We need the link between a servo arm and the elevator horn on a model glider, outdoors beside the tail boom.

Zero is the hole in the servo arm: 1.55 mm in diameter through 1.5 mm of nylon, its axis across the aircraft. The horn's pin is 148 mm aft and 19 mm lower, and 2.25 mm closer to the boom than the arm's middle. A bought clevis sits on that pin. Its threaded end, M1.6 × 0.35 and 8 mm deep, opens 26 mm before the pin. The arm swings about 32° each way, and the servo can push or pull 13 N. The link must adjust by a millimetre or so for trimming, and slack at the arm should be 0.05 mm at most. Build quantity is 20,000 a year, one per aircraft.

Compression sizes this rod. Over the 149 mm between pins, 1.5 mm steel wire buckles at π² × 200,000 × 0.2485 / 149² = 22 N, against 13 N from the servo. At 1 mm diameter it would buckle at 4.4 N.

I bend it from 420 stainless wire, which can be hardened and stands the wet. A Z-bend hooks through the arm, so that end needs no separate fitting. The wire fills the 1.55 mm hole with 0.05 mm of play. The bends have 1.5 mm radius on the wire's centreline, which sets the rod's line 2.25 mm to the side of the arm's middle, exactly where the horn's pin lies.

From the arm's hole to the tip is 129.2 mm. The last 9 mm carries a rolled M1.6 thread. Rolling raises the crests, so this length is first ground to the thread's pitch diameter, 1.6 − 0.65 × 0.35 = 1.37 mm. Rolled on the full 1.5 mm wire, the thread would come out near 1.7 mm, too thick for the clevis. At the nominal setting 6 mm is in the clevis, leaving 2 mm to screw in further and some to back out.

The model, in CadQuery:

```python
"""Elevator pushrod. The origin is the middle of the arm's hole; y runs along the rod to the clevis, and z points sideways, toward the boom."""

import math
import cadquery as cq

SKIN = 4
TAIL_Z = 10
ELEVATOR_Y = 954
TAIL_SERVO_Z = -6.5
ELEVATOR_SERVO_Y = 807
HORN_HOLE, HORN_HOLE_Y = 17.5, -3
ELEVATOR_HORN_Y = 4
ROD_D, ROD_THREAD, ROD_BEND, ROD_TIP, ROD_IN_CLEVIS = 1.5, 1.6, 1.5, 3, 6
CLEVIS_LONG = 26
ARM_THICK = 1.5
ARM_LONG = 14
ROD_STEP = ARM_THICK / 2 + ROD_BEND  # from the middle of the arm to the line of the pushrod

ROD_THREAD_LONG = 9
run = math.hypot(
    ELEVATOR_Y + ELEVATOR_HORN_Y + HORN_HOLE_Y - ELEVATOR_SERVO_Y,
    TAIL_Z - SKIN - HORN_HOLE - (TAIL_SERVO_Z + ARM_LONG),
)
long = round(run - CLEVIS_LONG + ROD_IN_CLEVIS, 1)

path = (
    cq.Workplane("YZ")
    .moveTo(-ROD_BEND - ROD_TIP, -ROD_STEP)
    .lineTo(-ROD_BEND, -ROD_STEP)
    .tangentArcPoint((0, -ROD_STEP + ROD_BEND), relative=False)
    .lineTo(0, ROD_STEP - ROD_BEND)
    .tangentArcPoint((ROD_BEND, ROD_STEP), relative=False)
    .lineTo(long - ROD_THREAD_LONG, ROD_STEP)
)
rod = (
    cq.Workplane("XZ", origin=(0, -ROD_BEND - ROD_TIP, -ROD_STEP))
    .circle(ROD_D / 2)
    .sweep(path)
)
thread = (
    cq.Workplane("XZ", origin=(0, long - ROD_THREAD_LONG, ROD_STEP))
    .circle(ROD_THREAD / 2)
    .extrude(-ROD_THREAD_LONG)
)

result = rod.union(thread)
```
